- Carries one rotor motor on a drone's arm and covers the speed controller beneath it.
- Datum: motor axis, x outward along the arm.
- Motor base: M3 threads 4 mm deep, two on a 19 mm circle and two on a 25 mm circle, on two crossed lines at 45° to the arm. Its shaft end and a 7 mm clip need to stay free in the middle.
- Support: four M3 pillars at x = -33 and 23.5 mm, y = ±14 mm, on a housing 35 mm wide that ends at x = 28 mm. A tube clamp rises at x = -38 mm.
- The controller's top is 4.5 mm below the support face.
- Load: 19 N of thrust, upward, and 0.5 N m of torque.
- Outdoors; 1,200 a year.

Nothing here needs a third dimension, so the plate is routed from phenolic laminate. It also insulates the motor from the controller's wiring.

Thrust bends it between the pillar pairs, 56.5 mm apart: 19 x 33 x 23.5 / 56.5 = 261 N mm. At the middle, beside the 10 mm shaft hole, 26 mm of width is left. With 2 mm of thickness that gives 261 / 17.3 = 15 MPa, without counting the motor's stiff base.

Two millimetres also suits a stock M3 x 6 screw, which then fills the motor's 4 mm thread and doesn't go beyond it. The screw heads hang 1.65 mm below the plate and stay nearly 3 mm above the controller.

The outline is 65.5 x 36 mm. It stops 0.5 mm short of the tube clamp, ends flush with the housing's tip and overhangs each side by 0.5 mm, with 4 mm corners. All eight screw holes are 3.4 mm.

The part in CadQuery (millimetres):

```python
"""Motor plate."""

import math
import cadquery as cq

M3_CLEAR = 3.4
DECK_X = -38
DECK_END = 28
DECK_W = 35
PILLAR_X = (-33, 23.5)
PILLAR_Y = 14
MOTOR_PLATE_T = 2
MOTOR_BOLTS = (19, 25)
MOTOR_TURN = 45


def turned(point, angle):
    c, s = math.cos(math.radians(angle)), math.sin(math.radians(angle))
    return (point[0] * c - point[1] * s, point[0] * s + point[1] * c)


def cross(a, b, angle=0):
    return [turned(p, angle) for p in ((a / 2, 0), (0, b / 2), (-a / 2, 0), (0, -b / 2))]


PILLARS = [(x, side * PILLAR_Y) for x in PILLAR_X for side in (-1, 1)]
MOTOR_SCREWS = cross(*MOTOR_BOLTS, MOTOR_TURN)

plate = (
    cq.Workplane("XY")
    .box(DECK_END - DECK_X - 0.5, DECK_W + 1, MOTOR_PLATE_T, centered=(False, True, False))
    .translate((DECK_X + 0.5, 0, 0))
    .edges("|Z")
    .fillet(4)
)
holes = (
    cq.Workplane("XY")
    .pushPoints(PILLARS + MOTOR_SCREWS)
    .circle(M3_CLEAR / 2)
    .extrude(MOTOR_PLATE_T)
)
bore = cq.Workplane("XY").circle(5).extrude(MOTOR_PLATE_T)

result = plate.cut(holes).cut(bore)
```
